A wire feeder has to ride on top of a robot's elbow, whose milled pad has four M6 threads 12 mm deep on a rectangle 50 mm long and 40 mm wide; the pad reaches about 40 mm from the rectangle's centre fore and aft and 31 mm to each side. From that centre, forward and to the left, the feeder stands on four insulating stand-offs, 22 mm across and 18 mm high, at (-99, -68), (105, -68), (105, 68) and (-99, 98), each with an M6 insert 8 mm deep in its underside. Feeder and shaking load the mount with 300 N, every gram counts against the arm's payload, the feeder is live while welding, and 300 mounts are needed a year.

The stand-offs lie far outside the pad, so the mount is a flat shelf that overhangs it all round. I take 6061-T6, 10 mm thick, with the outline laser cut and the holes drilled.

The outline is 238 mm long and 197 mm wide. Its left side steps in ahead of the one stand-off that sits at 98 mm, since nothing needs carrying further forward.

If two stand-offs take half the load, 150 N at 64 mm from the pad bends the plate with 9.6 N m, or about 4 MPa. Two windows, one behind the pad and one to its left, save about 0.2 kg. The narrowest web beside the rear one is the 16 mm between the two windows. If it bore the left rear stand-off's 75 N alone, 50 mm to the side and 56 mm to the rear, it would see 14 MPa in bending and 11 MPa in twist, together about 24 MPa, or a tenth of the alloy's yield.

The pad's screws go in from above. Their 6 mm heads stay 12 mm below the live feeder, which rests on the 18 mm stand-offs. The feeder's screws come from below, and M6 × 16 leaves 6 mm in each insert.

The model, in build123d:

```python
"""Feeder plate. x points forward, y to the left and z up; the centre of the pad's four threads, on its face, is (85, 0, 203)."""

import math
from typing import NamedTuple
from build123d import *

X, Y, Z, O = Vector(1, 0, 0), Vector(0, 1, 0), Vector(0, 0, 1), Vector(0, 0, 0)
CUT = Mode.SUBTRACT
STOCK = 3  # on machined faces of castings
PITCH = {3: 0.5, 4: 0.7, 5: 0.8, 6: 1, 8: 1.25, 10: 1.5, 14: 2, 16: 2, 32: 1.5}
TAP_DRILL = {3: 2.5, 4: 3.3, 5: 4.2, 6: 5, 8: 6.8, 10: 8.5, 14: 12, 16: 14, 32: 30.5}
CLEAR = {3: 3.4, 4: 4.5, 5: 5.5, 6: 6.6, 8: 9, 10: 11, 14: 15.5, 16: 18}
SINK = {3: 6, 4: 8, 5: 10, 6: 11, 8: 15, 10: 26, 14: 37}  # M10 and M14 with their washers


def square_to(way, at=O):
    """The plane through at that faces way."""
    across = Y if abs(way.X) > 0.9 else X
    return Plane(at, x_dir=across - way * across.dot(way), z_dir=way)


def outline(points, plane=Plane.XY):
    """A sketch through corners (u, v), or (u, v, radius) where they are rounded."""
    face = Face(Wire.make_polygon([p[:2] for p in points]))
    for radius in sorted({p[2] for p in points if len(p) > 2}):
        spots = [Vector(p[:2]) for p in points if p[2:] == (radius,)]
        face = face.fillet_2d(radius, [v for v in face.vertices() if any((Vector(v) - s).length < 1e-6 for s in spots)])
    return plane * (face if face.normal_at().Z > 0 else -face)


def oblong(u0, u1, v0, v1, radius=0, plane=Plane.XY):
    return outline([(*p, radius) if radius else p for p in ((u0, v0), (u1, v0), (u1, v1), (u0, v1))], plane)


def steps(*rings):
    """Profile corners for (diameter, from, to) rings, one after the other."""
    return [p for d, a, b in rings for p in ((d / 2, a), (d / 2, b))]


def grid(xs, ys, zs):
    return [Vector(x, y, z) for x in xs for y in ys for z in zs]


def both(size, middle=0):
    return middle - size, middle + size


class Holes(NamedTuple):
    """Equal holes. way points out of the metal; thread is the tapped length; sink is the diameter and depth of a counterbore for the screw's head."""
    way: Vector
    at: list
    d: float
    depth: float
    blind: bool = False
    thread: float = 0
    sink: tuple = ()
    reamed: bool = False
    point: float = 140  # of the drill

    def profile(self):
        core = TAP_DRILL[self.d] if self.thread and self.blind else self.d
        rings = [(self.sink[0], STOCK, -self.sink[1])] if self.sink else []
        top = rings[0][2] if rings else 0.2
        rings += [(self.d, top, -self.thread), (core, -self.thread, -self.depth)] if core < self.d else [(self.d, top, -self.depth)]
        return [(0, rings[0][1]), *steps(*rings), (0, -self.depth - self.blind * core / 2 / math.tan(math.radians(self.point / 2)))]

    def cutters(self):
        one = Solid.revolve(outline(self.profile(), Plane.XZ), 360, Axis.Z)
        return [square_to(self.way, p) * one for p in self.at]

    def moved(self, by):
        return self._replace(at=[p + by for p in self.at])

    def heads(self):
        """Where the heads of their screws bear."""
        return [Location(square_to(self.way, p - self.way * (self.sink[1] if self.sink else 0))) for p in self.at]

    def threads(self):
        return [{"male": False, "d": self.d, "pitch": PITCH[self.d], "from": list(p), "to": list(p - self.way * self.thread)} for p in self.at]


def clear(way, at, size, depth, sink=0):
    return Holes(way, at, CLEAR[size], depth, sink=(SINK[size], sink) if sink else ())


def tapped(way, at, size, length, through=False):
    return Holes(way, at, size, length if through else length + 3 * PITCH[size], not through, length)


def machine(*features):
    """Cuts flats, seats and holes from the piece that is being built."""
    for feature in features:
        add(feature.cutters(), mode=CUT)


SADDLE_Z = 203
SADDLE_TAPS = tapped(Z, grid([60, 110], both(20), [SADDLE_Z]), 6, 12)
SHELF, SHELF_T = [(-34, -85), (204, -85), (204, 85), (40, 85), (4, 112), (-34, 112)], 10
SHELF_WINDOWS = [(-4, 34, -40, 68), (50, 166, 40, 68)]  # x and y; they lighten it
SHELF_BOLTS = clear(Z, [p + Z * SHELF_T for p in SADDLE_TAPS.at], 6, SHELF_T)
FEEDER_BOLTS = clear(-Z, [Vector(x, y, SADDLE_Z) for x, y in ((-14, -68), (190, -68), (190, 68), (-14, 98))], 6, SHELF_T)


def feeder_plate_blank():
    with BuildSketch() as blank:
        add(outline([(*p, 8) for p in SHELF]))
        add([oblong(*window, 8) for window in SHELF_WINDOWS], mode=CUT)
    return blank.sketch


with BuildPart() as plate:
    extrude(Plane.XY.offset(SADDLE_Z) * feeder_plate_blank(), SHELF_T)
    machine(SHELF_BOLTS, FEEDER_BOLTS)

result = plate.part
```
